The first gear on a toy's 3 V motor, 100,000 a year.

- Shaft: 2 mm, knurled, 2,900 rpm, 0.59 mN m in normal running and about 1.8 when the toy's clutch slips.
- It drives a nylon wheel of 32 teeth, module 0.5, 20 degree pressure angle, shifted inward by 0.4 module, at a centre distance of 10 mm. The ratio is 4:1, with 0.1 mm backlash.
- Measured along the shaft from the end of the motor's boss, the wheel's teeth lie between 2.3 and 4.3 mm, and the case wall is at 4.9 mm.
- Around it is a bore of 6.17 mm, open on the wheel's side.
- It must not slip or split on the shaft over the toy's life, and should run quietly with a little grease.

A ratio of 4:1 on 32 teeth means 8 teeth, few enough for the roots to be undercut. I shift the profile out by 0.4 module, which thickens them and matches the wheel's inward shift, so the centres stay at 10 mm. The tips come to 5.25 mm across and clear the bore.

Tooth load is small: 1.8 mN m / 2 mm = 0.9 N. The real risk is splitting, because only 0.6 mm remains between the roots and the hole. A plain collar, 5.4 across and 1.1 long, supports the motor end. The hole is 1.95 mm, a 0.05 press on the knurls, with a lead-in on the collar's side.

The teeth are 3 mm long and overlap the wheel at both ends. The whole pinion ends 0.3 mm from the case and 0.5 from the motor's boss. Moulded acetal runs quietly on nylon and needs no cutting.

The part in CadQuery (millimetres):

```python
"""Pinion. Pressed on the motor's knurled shaft; the collar keeps it from splitting.
Z runs along the shaft toward the motor, whose boss ends at Z = -0.7."""

import math
import cadquery as cq

LEAD_IN = 0.3  # the lead-in of the shaft's hole
MODULE, PRESSURE_ANGLE, BACKLASH, SHIFT, PINION_ADDENDUM = 0.5, 20, 0.1, 0.4, 0.85
STAGES = ((8, 32), (10, 40), (14, 42))  # teeth of pinion and wheel, from the motor down
PINION_Z = ((-5.3, -2.3), (-3, 0.4), (-0.1, 4.7))  # their faces
PRESSED_D = 1.95
PINION_COLLAR_D = 5.4
PINION_COLLAR_L = 1.1


def polar(radius, degrees):
    return radius * math.cos(math.radians(degrees)), radius * math.sin(math.radians(degrees))


def teeth(plane, count):
    """The outline of an involute pinion. It is shifted out and has a tooth at the bottom."""
    angle, pitch_r = math.radians(PRESSURE_ANGLE), MODULE * count / 2
    base, root, tip = pitch_r * math.cos(angle), pitch_r + MODULE * (SHIFT - 1.25), pitch_r + MODULE * (SHIFT + PINION_ADDENDUM)
    involute = lambda a: math.tan(a) - a
    half = lambda r: math.degrees((MODULE * (math.pi / 2 + 2 * SHIFT * math.tan(angle)) - BACKLASH / 2) / (2 * pitch_r) + involute(angle) - involute(math.acos(min(base / r, 1))))
    first, start = -90, max(base, root)
    profile = plane.moveTo(*polar(root, first - half(root)))
    for k in range(count):
        middle = first + k * 360 / count
        rising, falling = ([polar(r, middle + way * half(r)) for r in (start, (start + tip) / 2, tip)] for way in (-1, 1))
        profile = (
            profile.lineTo(*rising[0])
            .threePointArc(rising[1], rising[2])
            .lineTo(*falling[2])
            .threePointArc(falling[1], falling[0])
            .lineTo(*polar(root, middle + half(root)))
            .lineTo(*polar(root, middle + 360 / count - half(root)))
        )
    return profile.close()


z0, z1 = PINION_Z[0]
collar = cq.Workplane("XY", origin=(0, 0, z1)).circle(PINION_COLLAR_D / 2).extrude(PINION_COLLAR_L)
pinion = (
    teeth(cq.Workplane("XY", origin=(0, 0, z0)), STAGES[0][0])
    .extrude(z1 - z0)
    .union(collar)
    .faces(">Z")
    .workplane(origin=(0, 0, 0))
    .cskHole(PRESSED_D, PRESSED_D + 2 * LEAD_IN, 90)
)

result = pinion
```
